On the back of a rack battery module, a DC breaker must be easy to switch by hand but safe from knocks by cables and equipment. This part recesses it behind the 1.2 mm rear panel. Positions are from the breaker's centre and the panel's outer face.

- Breaker: a nose 35.6 wide and 45 high, standing 18 mm forward of a shoulder. The handle turns 35° up and down about a pivot 14 mm in front of the shoulder, and reaches 15.8 mm in front of the pivot at either end of its throw. It must then lie below the panel's face.
- Fingers need about 20 mm beside the nose and 25 above and below.
- A strap that carries the breaker lies level with its shoulder, with M3 threads at x ±25, y ±12.5.
- M3 countersunk screws come through the panel at x ±33.5, y 55 and x ±30, y -55.
- Behind the shoulder, breaker, strap and screws take 56.5 mm; the bulkhead is 93 mm behind the panel's face.
- Height behind the panel: 126 mm at most.
- No finger may reach the terminals. 2,000 a year.

The handle sets the least depth and the bulkhead the greatest. With the well 30 mm deep and its floor 1.2 thick, the shoulder lies 31.2 mm in. The handle then ends 31.2 - 14 - 15.8 = 1.4 mm below the panel's face, and 5.5 mm stay free in front of the bulkhead. Only in mid-throw does it stand about half a millimetre out.

Inside, the box is 77 x 97 mm. That leaves 20.7 mm for fingers at each side of the nose and 26 above and below. The floor's window, 36.6 x 46, clears the nose by 0.5 mm all round, so the terminals behind can't be touched.

It is 1.2 mm DC01, turret punched, folded and powder coated. Flanges above and below lie behind the panel and carry four tapped collars, so only flush heads show outside. The side walls have no flanges and simply end at the panel. Four 3.4 mm holes in the floor take the strap's screws, which a driver reaches from outside.

The part in OpenSCAD (millimetres):

```openscad
// Breaker well.

$fn = 96;

T = 1.2;  // sheet thickness
R = 1.2;  // inside bend radius
RELIEF = 3;
COLLAR = 1.2;  // height of tapped collars
WELL_W = 77;
WELL_H = 97;
WELL_DEEP = 30;
WELL_SCREWS = [[-33.5, 55], [33.5, 55], [-30, -55], [30, -55]];
STRAP_SCREWS = [for (x = [-25, 25], y = [-12.5, 12.5]) [x, y]];
POLE = 17.8;
NOSE = 45;
THREAD = 3;
eps = 0.01;

x = WELL_W / 2;
y = WELL_H / 2;
z = -WELL_DEEP;
gap = RELIEF - T;

function unit(v) = v / norm(v);
function left(v) = [-v.y, v.x];

// One face of the sheet, off to the left of the path, with its square bends rounded.
function face(path, off) =
    let (n = len(path) - 1) [
        path[0] + off * left(unit(path[1] - path[0])),
        for (i = [1 : n - 1])
            let (
                b = path[i],
                u = unit(b - path[i - 1]),
                v = unit(path[i + 1] - b),
                turns_left = left(u) * v > 0,
                centre = b + (turns_left ? R + T : R) * (v - u),
                radius = turns_left ? R + T - off : R + off
            )
            for (a = [0 : 360 / $fn : 90])
                centre + radius * (u * sin(a) - v * cos(a)),
        path[n] + off * left(unit(path[n] - path[n - 1]))
    ];

// Section of a sheet folded to path; the metal lies to the left of the path.
module folded(path) {
    near = face(path, 0);
    far = face(path, T);
    polygon(concat(near, [for (i = [len(far) - 1 : -1 : 0]) far[i]]));
}

module pierce(places, d, top, depth = T) {
    for (p = places)
        translate([p.x, p.y, top - depth - eps])
            cylinder(d = d, h = depth + 2 * eps);
}

module window(w, h) {
    translate([0, 0, z])
        cube([w, h, 2 * T + 2 * eps], center = true);
}

// Extruded collars under the sheet, rooted halfway into it.
module collars(places, under = T) {
    for (p = places)
        translate([p.x, p.y, -under - T - COLLAR])
            cylinder(d = THREAD + T, h = COLLAR + T / 2);
}

difference() {
    union() {
        // floor, end walls and flanges
        translate([gap - x, 0, 0])
            rotate([90, 0, 90])
                linear_extrude(2 * (x - gap))
                    folded([[y + 12, -T], [y, -T], [y, z], [-y, z], [-y, -T], [-y - 12, -T]]);
        // floor and side walls
        translate([0, y - gap, 0])
            rotate([90, 0, 0])
                linear_extrude(2 * (y - gap))
                    folded([[x, -T], [x, z], [-x, z], [-x, -T]]);
        collars(WELL_SCREWS);
    }
    window(2 * POLE + 1, NOSE + 1);
    pierce(STRAP_SCREWS, 3.4, z);
    pierce(WELL_SCREWS, THREAD, -T, T + COLLAR);
}
```
